A carriage slides on two vertical tubes and pushes a probe into the seabed with 2.2 kN. Two identical plates, one above the other, form its top and bottom; two a year. The datum is midway between the tubes, x toward one of them, y toward the probe.

Guide bushes of 86 mm diameter pass through at x ±460, with 130 mm flanges held by two M5 screws each, 58 mm either side along x. A drive nut with a 32 mm barrel sits at (0, 235), with four M5 screws on a radius of 22 mm, at 45°. The probe's 25 mm tube passes at (0, 305). A switch magnet, 26 mm across with an M6 stud, sits at (−380, 48), and the fixed switches beside it come as near as y 69. Hands reach in here on deck. It works in sea water.

One drawing serves both plates, so the holes line up and there is a single profile to cut. I use 10 mm titanium grade 2, laser-cut and then tapped. It can be welded to the probe's tube and to ribs between the plates.

The outline follows the hardware. The crossbar is 130 mm wide, just the bush flanges' width, and 1,060 long, which covers them with 5 mm to spare at each end. It also keeps 4 mm clear of the switches. An arm 80 mm wide runs out to y 345. Beside the nut's 32.4 mm hole it still has nearly 24 mm of metal on each side. Where it meets the crossbar it widens to 160 mm.

The bush holes are 86.3 mm and the probe's hole 25.3, for easy assembly. The outline has a 0.3 mm chamfer for the hands.

CAD program (CadQuery, mm):

```python
"""Carriage plate."""

from math import cos, radians, sin
import cadquery as cq

SIDES = (-1, 1)
STOUT = 10
EDGE_BREAK = 0.3  # plates that a hand meets are chamfered round their outline
UPRIGHT_X = 460
PROBE_Y = 305
PROBE_TUBE = (25, 3, 855)
SCREW_Y = PROBE_Y - 70
CARRIAGE = (530, 65)
BUSH = (86, 130, 110)
BUSH_SCREW_R = 58
NUT_SCREW_R = 22
LIFT_MAGNET = (-380, 48)


def polar(r, angle):
    return r * cos(radians(angle)), r * sin(radians(angle))


def circle_of(r, count, start=0):
    return [polar(r, start + k * 360 / count) for k in range(count)]


def pair(offset):
    return [(s * offset, 0) for s in SIDES]


def around(centre, points):
    return [(centre[0] + x, centre[1] + y) for x, y in points]


BUSH_SCREWS, NUT_SCREWS = circle_of(BUSH_SCREW_R, 2), circle_of(NUT_SCREW_R, 4, 45)
SCREW_AT = (0, SCREW_Y)

(x, y), arm = CARRIAGE, 40
right = [(x, -y), (x, y), (2 * arm, y), (arm, y + 2 * arm), (arm, PROBE_Y + arm)]

result = (
    cq.Workplane("XY")
    .polyline([*right, *((-a, b) for a, b in right[::-1])])
    .close()
    .extrude(STOUT)
    .edges("|Z")
    .fillet(10)
    .faces("|Z")
    .edges()
    .chamfer(EDGE_BREAK)
    .faces(">Z")
    .workplane(origin=(0, 0, 0))
    .pushPoints(pair(UPRIGHT_X))
    .hole(BUSH[0] + 0.3)
    .pushPoints([SCREW_AT])
    .hole(32.4)
    .pushPoints([(0, PROBE_Y)])
    .hole(PROBE_TUBE[0] + 0.3)
    .pushPoints(around(SCREW_AT, NUT_SCREWS) + [p for bush in pair(UPRIGHT_X) for p in around(bush, BUSH_SCREWS)])
    .hole(5)
    .pushPoints([LIFT_MAGNET])
    .hole(6)
)
```
